Amber light must show to the front and side from both top corners of a tractor's control console. Measured from the console's outer corner, each recess is 115 mm square and 50 mm high, open at the top, and the console's upright edge is rounded to 90 mm. A 22 mm signal lamp stands on the recess's floor at (62, 62), 30 mm across and 24 mm high, and the floor has 4.5 mm holes at (102, 28) and (28, 102), reached from below. One design should serve left and right, 300 a year in all, in an indoor hall where carts and elbows brush past.

Three hundred a year of a thick, clear-coloured block is too few to repay a moulding tool, and a section this thick would sink as it cooled. The lens is milled from cast amber acrylic and polished.

It is 53 mm tall, so it stands 3 mm above the recess, and it is 2.5 mm proud of the console's sides, with its corner rounded to 92.5 mm to run parallel with the 90 mm edge. On the two inner sides it stops 0.5 mm short. The outer top edges are rounded to 8 mm, as these are what people brush against most. The other edges that stand clear of the console are rounded to 1 mm: the lower outer edge and the two upright ends, 2.5 mm proud, and the two inner top edges and the corner between them, 3 mm up. Left square, they could scratch an arm or chip on a cart. The inner lower edges, down in the recess, get the same 1 mm, so that no outside edge is left sharp. A pocket 64 mm across and 45 mm deep clears the lamp widely and leaves an 8 mm roof. Two M4 holes, tapped 12 mm deep from below, keep screw heads off the outside and lie about 20 mm from the pocket. Everything is symmetrical about the diagonal, so one piece fits both corners.

The model, in build123d:

```python
"""Corner lens."""

import math
from build123d import *

CONSOLE_R = 90
LENS_SIDE = 115
LENS_H = 53
LENS_PROUD = 2.5
LENS_R, EDGE_R = 8, 1  # outer top edges; all other outside edges
LAMP_AT, LENS_ROOM, LENS_SCREWS = (62, 62), (64, 45), [(102, 28), (28, 102)]  # from the console's corner
PITCH = {3: 0.5, 4: 0.7, 5: 0.8, 6: 1, 8: 1.25, 10: 1.5, 12: 1.75}
CORE = {3: 2.5, 4: 3.3, 5: 4.2, 6: 5, 8: 6.8, 10: 8.5, 12: 10.2}
TAP_DEPTH = {3: 7, 4: 12, 5: 12, 6: 17, 8: 17}  # blind threads
UP, DOWN = (Align.CENTER, Align.CENTER, Align.MIN), (Align.CENTER, Align.CENTER, Align.MAX)
Z = Vector(0, 0, 1)
CUT = Mode.SUBTRACT


def facing(point, normal, x_dir=None):
    return Location(Plane(point, x_dir=x_dir, z_dir=normal))


def lifted(points, z):
    return [(x, y, z) for x, y in points]


def half_section(profile):
    with BuildSketch(Plane.XZ) as section:
        Polygon(*[(d / 2, z) for d, z in profile], align=None)
    return section.sketch


def blind_hole(d, depth):
    """A drilled hole that runs down from z = 0 and ends in the drill's point."""
    with BuildPart() as hole:
        revolve(half_section([(0, -depth - d / 2 * math.tan(math.radians(20))), (d, -depth), (d, 0), (0, 0)]), Axis.Z)
    return hole.part


def tapped_hole(d, depth=None):
    depth = depth or TAP_DEPTH[d]
    with BuildPart() as hole:
        add(blind_hole(CORE[d], depth + 3 * PITCH[d]))
        Cylinder(d / 2, depth, align=DOWN)
    return hole.part


def lens_outline():
    with BuildSketch() as plan:
        with Locations((-LENS_PROUD, -LENS_PROUD)):
            Rectangle(LENS_SIDE + LENS_PROUD - 0.5, LENS_SIDE + LENS_PROUD - 0.5, align=Align.MIN)
        fillet(plan.vertices().sort_by_distance((0, 0, 0))[0], CONSOLE_R + LENS_PROUD)
    return plan.sketch


with BuildPart() as lens:
    extrude(lens_outline(), LENS_H)
    fillet([e for e in lens.edges().group_by(Axis.Z)[-1] if max(e.center().X, e.center().Y) < LENS_SIDE - 1], LENS_R)
    fillet([e for e in lens.edges() if e.center().Z < 1 or max(e.center().X, e.center().Y) > LENS_SIDE - 1], EDGE_R)  # round the foot and both inner sides
    with Locations(LAMP_AT):
        Cylinder(LENS_ROOM[0] / 2, LENS_ROOM[1], align=UP, mode=CUT)
    with Locations(*[facing(p, -Z) for p in lifted(LENS_SCREWS, 0)]):
        add(tapped_hole(4), mode=CUT)

result = lens.part
```
